Join a mower blade to its motor, 20,000 times a year. The datum is the blade's upper face; the motor is above.

The blade is 1.5 mm thick, with a 16.2 mm centre hole and two 5.4 mm holes on a 42 mm circle. Customers change it from below with a hex key; the M5 screws have heads 9.5 mm across. The motor shaft is 10 mm across and ends 3.5 mm above the datum with an M5 thread in its end. It has a flat centred 11.5 mm above the datum. A seal housing, 29 mm across, begins 16.5 mm up.

It runs at 4,000 rpm with up to 0.3 N m, in wet grass. The blade must sit true and stop fast: every 0.0001 kg m² adds about 0.23 s to the stopping time.

Wobble and inertia settle this part. It is turned, so that bore, flange and spigot run true to each other, and it is aluminium 6061-T6. In steel the flange alone would add 0.00004 kg m², or 0.1 s of stopping time.

The flange is 56 mm across, so it backs the blade beyond the screw heads, which reach a radius of 25.8 mm. It is 8 mm thick and gives the M5 blade screws that much thread. A 16 mm spigot, as long as the blade is thick, centres the blade.

The bore has a floor 3.5 mm above the datum. An axial M5 screw from below draws this floor against the shaft's end, which fixes the height without shims. An M4 set screw on the flat stops it from turning; the 24 mm boss gives that screw 7 mm of wall. The boss ends at 15 mm, 1.5 under the seal housing.

The part in OpenSCAD (millimetres):

```openscad
// Blade hub. It stands on the blade, at z = 0. A screw in the end of the motor's shaft draws the floor of the bore against that end.

$fn = 96;
eps = 0.01;

BLADE_T = 1.5;
BLADE_PCD = 42;
BLADE_PILOT = 16;
BLADE_SHAFT = 10;
HUB_FLOOR = 3.5;

// the hub: flange and its height, boss and its height
flange = 56;
thick = 8;
neck = 24;
high = 15;

BLADE_SCREWS = [[BLADE_PCD / 2, 0], [-BLADE_PCD / 2, 0]];
bore = BLADE_SHAFT / 2;

// A section of (radius, z) points, revolved about z.
module turned(points) {
    rotate_extrude() polygon(points);
}

difference() {
    turned([
        [2.75, -BLADE_T],
        [BLADE_PILOT / 2 - 0.5, -BLADE_T],
        [BLADE_PILOT / 2, 0.5 - BLADE_T],
        [BLADE_PILOT / 2, 0],
        [flange / 2, 0],
        [flange / 2, thick - 0.5],
        [flange / 2 - 0.5, thick],
        [neck / 2, thick],
        [neck / 2, high - 0.5],
        [neck / 2 - 0.5, high],
        [bore + 0.3, high],
        [bore, high - 0.3],
        [bore, HUB_FLOOR],
        [2.75, HUB_FLOOR]
    ]);

    for (p = BLADE_SCREWS)
        translate([p[0], p[1], -eps])
            cylinder(d = 5, h = thick + 2 * eps);

    translate([0, 0, (thick + high) / 2])
        rotate([0, 90, 0])
            cylinder(d = 4, h = neck);
}
```
